An adjustable wrench grips between a fixed jaw and this moving one, which a thumb worm drives. Datum, jaws closed: gripping face y=0, rail x=0, tip toward −x, mid-plane z=0.

- Track in the head: 11 mm bore on x=12, open to the rail through a 7.5 mm slot; inner end y=24. Travel 40 mm toward −y.
- The fixed jaw has a 7.5 mm wide pocket, sloping at 45° from x=−9.7 on its face to the slot.
- On both sides of pocket and slot, the head fills the corner between the fixed jaw's face and the rail: a flat from x=−4, y=0 to x=0, y=−8, with a 3.2 mm radius at each end. The closed jaw must clear it.
- Worm: axis x=23.5, y=−40 to −20.15; 18 mm outside, 13 mm root; single right-hand thread, lead 4.734 mm, crest 1.2 mm, flanks 20°. Its inner end must stop the jaw at 40 mm.
- Side faces flush with the head: 19 mm thick at x=13.5, thinning 4° per side toward the tip, which ends at x=−39.5.
- Scale zero: y=−13, both sides.
- Proof load: 27.8 kN toward −y at x=−27.8.
- Parts run as hardened, unground in the track.
- Quantity: 100,000 a year.

With 27.8 kN acting nearly 28 mm out from the rail, the root decides this part. I forge it in 42CrMo4, mill the whole guide in one set-up so that bar, neck and shoulders agree, and harden it to 45 HRC.

The bar is 10.75 mm and the neck 7.25 mm, leaving 0.25 mm for the quench's warp. The shoulders stand 0.03 mm off the rails, so they seat before the bar bottoms. A 45° gusset with a 5 mm radius leads from the face into a rib that fills the slot to the bar's inner end. With the rib, the section under the rack is 14.2 mm deep instead of 7.6 mm. The fixed jaw's pocket lets the gusset in on closing.

The rack gaps slope at the worm's 5.5° and allow 0.1 mm of backlash, with 0.3 mm root radii. The bar's inner end stays uncut and stops against the worm at 40 mm. A small triangular pit on each side reads the scale.

The part in CadQuery (millimetres):

```python
"""Sliding jaw."""

from math import asin, cos, degrees, pi, radians, sin, tan
import cadquery as cq

CAPACITY = 40
RIDGE_X = 13.5
HEAD_T = 19
TAPER = 4
DRAFT = 6
CORNER_R = 2.5
EDGE_R = 1
FORGE_STOCK = 2
SIDE_STOCK = 0.3
TIP_X = -39
PANEL_DEPTH, PANEL_DRAFT = 1, 20
WINDOW_Y = -30
WINDOW_L = 20
SCALE_ZERO = -13
TRACK_X = 12
BORE_D = 11
SLOT_W = 7.5
PLAY = 0.25
BAR_D, GUIDE_T, SHOULDER_X = BORE_D - PLAY, SLOT_W - PLAY, -0.03  # the shoulders meet the rails before the bar bottoms in the bore
ROOT_X, ROOT_R, SHOULDER_Y, TAIL_X, TAIL_Y = -7, 1.5, -12, 9, -28
SLIDING_BACK, SLIDING_HEEL = [(TIP_X - 0.5, -1), (-20, -15.5), (0, -23.5)], (4, -25)
SLIDING_PANEL = [(-42, -25), (-5, -25), (-14, -8.5), (-42, -8.5)]
POINTER_X, POINTER_R = -2, 1.6
GUSSET_X, GUSSET_R = -4, 5  # the gusset leaves the jaw's face at 45 degrees
NOSE_X, NOSE_Y, NOSE_R = 0.1, 22.5, 8.5  # it sweeps on as a rib that fills the slot, to the bar's inner end
GUIDE_EDGE = [(TIP_X - 5, 0), (GUSSET_X, 0), (NOSE_X, NOSE_X - GUSSET_X), (NOSE_X, NOSE_Y)]
ROOT_EDGE = [(2 * ROOT_X - SHOULDER_X, -SHOULDER_Y), (SHOULDER_X, SHOULDER_Y)]
WORM_X, WORM_D, WORM_ROOT_D, FLANK, CREST = 23.5, 18, 13, 20, 1.2
MODULE = 1.5
END_PLAY, TIP_GAP, BACKLASH, GAP_R, GAPS = 0.15, 0.25, 0.1, 0.3, 11
WORM_END_D = 12.8
WORM_L, WORM_Y = WINDOW_L - END_PLAY, WINDOW_Y - WINDOW_L / 2
RACK_ROOT_X, RACK_TIP_X = WORM_X - WORM_D / 2 - TIP_GAP, WORM_X - WORM_ROOT_D / 2 - TIP_GAP
LEAD_ANGLE = degrees(asin(MODULE / (WORM_D / 2 + WORM_X - RACK_TIP_X)))
LEAD = pi * MODULE / cos(radians(LEAD_ANGLE))
SLOPE = tan(radians(TAPER))
FLANK_SLOPE = tan(radians(FLANK))
FRONT_FACE = cq.Plane((RIDGE_X, 0, HEAD_T / 2), (1, 0, SLOPE), (-SLOPE, 0, 1))
BACK_FACE = cq.Plane((RIDGE_X, 0, -HEAD_T / 2), (1, 0, -SLOPE), (-SLOPE, 0, -1))


def face_z(x):
    """Height of the ground side face."""
    return HEAD_T / 2 - (RIDGE_X - x) * SLOPE


def gap_width(x):
    """Width of a rack gap at x."""
    return CREST + BACKLASH + 2 * (x - WORM_X + WORM_D / 2) * FLANK_SLOPE


LAST_GAP_Y = WORM_Y + WORM_L + CAPACITY - gap_width(WORM_X - WORM_END_D / 2) / 2


def top_rim(part):
    """The edges between a forging's face and its drafted sides."""
    faces = part.faces().vals()
    sides = [e for f in faces if abs(f.normalAt().z) < 0.3 for e in f.Edges()]
    return [e for f in faces if f.normalAt().z > 0.3 for e in f.Edges() if any(e.isSame(s) for s in sides)]


def panel(face, corners):
    """The room of a sunk panel in a side face."""
    points = [(x - RIDGE_X, y) for x, y in corners]
    height = 3 * PANEL_DEPTH
    floor = cq.Workplane(face).workplane(offset=-PANEL_DEPTH).polyline(points).close()
    rim = (
        cq.Workplane(face)
        .workplane(offset=height - PANEL_DEPTH)
        .polyline(points)
        .close()
        .offset2D(height * tan(radians(PANEL_DRAFT)), "intersection")
    )
    return cq.Workplane(obj=cq.Solid.makeLoft([floor.val(), rim.val()], True))


def jaw_forging():
    """The sliding jaw as it leaves the dies, with a flat pad for its guide."""
    stock, tip = FORGE_STOCK, SLIDING_BACK[0][0]
    pad_x, pad_z = TRACK_X + BAR_D / 2 + stock, (BAR_D + stock) / 2
    outline = (
        cq.Workplane("XY")
        .moveTo(*SLIDING_BACK[0])
        .threePointArc(*SLIDING_BACK[1:])
        .polyline(
            [SLIDING_HEEL, (TAIL_X, TAIL_Y - stock), (pad_x, TAIL_Y - stock), (pad_x, NOSE_Y + stock),
             (NOSE_X - stock, NOSE_Y + stock), (NOSE_X - stock, NOSE_X - GUSSET_X + 1.5 * stock),
             (GUSSET_X - stock / 2, stock), (tip, stock)],
            includeCurrent=True,
        )
        .close()
    )
    plan = cq.Sketch().face(outline.val()).vertices().fillet(stock)
    side = (
        cq.Sketch()
        .polygon([(tip - 5, 0), (pad_x + 5, 0), (pad_x + 5, pad_z), (4 * stock, pad_z), (0, face_z(0) + SIDE_STOCK),
                  (tip - 5, face_z(tip - 5) + SIDE_STOCK), (tip - 5, 0)])
        .vertices(cq.selectors.BoxSelector((-stock, 0, -1), (TRACK_X, HEAD_T, 1)))
        .fillet(CORNER_R)
    )
    forging = (
        cq.Workplane("XY")
        .placeSketch(plan)
        .extrude(HEAD_T / 2 + SIDE_STOCK, taper=DRAFT)
        .intersect(cq.Workplane("XZ").placeSketch(side).extrude(2 * NOSE_Y, both=True))
    )
    return (
        forging.newObject(top_rim(forging))
        .fillet(EDGE_R)
        .cut(panel(FRONT_FACE, SLIDING_PANEL))
        .mirror("XY", union=True)
    )


# What is cut away to leave the shoulders, the flat neck and the round bar
relief = (
    cq.Workplane("XY")
    .workplane(offset=GUIDE_T / 2)
    .polyline([*ROOT_EDGE, (TRACK_X, SHOULDER_Y), (TRACK_X, -SHOULDER_Y)])
    .close()
    .extrude(HEAD_T)
    .edges("<Z")
    .edges("<X")
    .fillet(ROOT_R)
    .union(
        cq.Workplane("XY", origin=(SHOULDER_X, 0, GUIDE_T / 2))
        .box(TRACK_X - SHOULDER_X, 4 * NOSE_Y, HEAD_T, centered=(False, True, False))
    )
    .union(
        cq.Workplane("XY", origin=(TRACK_X, 0, 0))
        .box(BAR_D, 4 * NOSE_Y, HEAD_T, centered=(False, True, True))
    )
    .mirror("XY", union=True)
    .cut(cq.Workplane("XZ").center(TRACK_X, 0).circle(BAR_D / 2).extrude(2 * NOSE_Y, both=True))
)

# The pointer is a three-sided pit
pit = [cq.Vector(POINTER_X, SCALE_ZERO, face_z(POINTER_X) - POINTER_R / 2)]
for angle in (0, 120, 240):
    pit.append(cq.Vector(POINTER_X + 2 * POINTER_R * cos(radians(angle)),
                         SCALE_ZERO + 2 * POINTER_R * sin(radians(angle)),
                         face_z(POINTER_X) + POINTER_R / 2))
pit_faces = [
    cq.Face.makeFromWires(cq.Wire.makePolygon(pit[:i] + pit[i + 1:], close=True))
    for i in range(4)
]
pointer = cq.Solid.makeSolid(cq.Shell.makeShell(pit_faces))

# Gripping face, gusset and both ends of the bar
mouth = cq.Sketch().polygon(
    [*GUIDE_EDGE, (WORM_X, NOSE_Y), (WORM_X, NOSE_Y + 5), (TIP_X - 5, NOSE_Y + 5), GUIDE_EDGE[0]]
)
for corner, radius in zip(GUIDE_EDGE[1:], (GUSSET_R, NOSE_R)):
    mouth = mouth.reset().vertices(cq.selectors.NearestToPointSelector((*corner, 0))).fillet(radius)
jaw = (
    jaw_forging()
    .cut(cq.Workplane("XY").placeSketch(mouth).extrude(HEAD_T, both=True))
    .cut(cq.Workplane("XY").center(TRACK_X, TAIL_Y - 5 / 2).rect(2 * BAR_D, 5).extrude(HEAD_T, both=True))
    .cut(relief)
)
for face in (FRONT_FACE, BACK_FACE):
    jaw = jaw.cut(cq.Workplane(face).rect(4 * CAPACITY, 4 * CAPACITY).extrude(HEAD_T))

# Rack: flat-topped teeth at the worm's lead angle; the inner end stays round as the stop
jaw = jaw.cut(
    cq.Workplane("XY", origin=(RACK_TIP_X, LAST_GAP_Y - GAPS * LEAD, 0))
    .box(BAR_D, GAPS * LEAD, 2 * BAR_D, centered=(False, False, True))
)
top = TRACK_X + BORE_D / 2
profile = (
    cq.Workplane("XY")
    .polyline([(RACK_ROOT_X, gap_width(RACK_ROOT_X) / 2), (RACK_ROOT_X, -gap_width(RACK_ROOT_X) / 2),
               (top, -gap_width(top) / 2), (top, gap_width(top) / 2)])
    .close()
)
gap_face = cq.Face.makeFromWires(profile.val().fillet2D(GAP_R, profile.vertices("<X").vals()))
slant = cq.Vector(0, BAR_D * sin(radians(LEAD_ANGLE)), BAR_D * cos(radians(LEAD_ANGLE)))
gap = cq.Solid.extrudeLinear(gap_face.translate(slant * -1), slant * 2)
for k in range(GAPS):
    jaw = jaw.cut(gap.moved(cq.Location((0, LAST_GAP_Y - k * LEAD, 0))))
jaw = jaw.cut(pointer).cut(pointer.mirror("XY"))

result = jaw
```
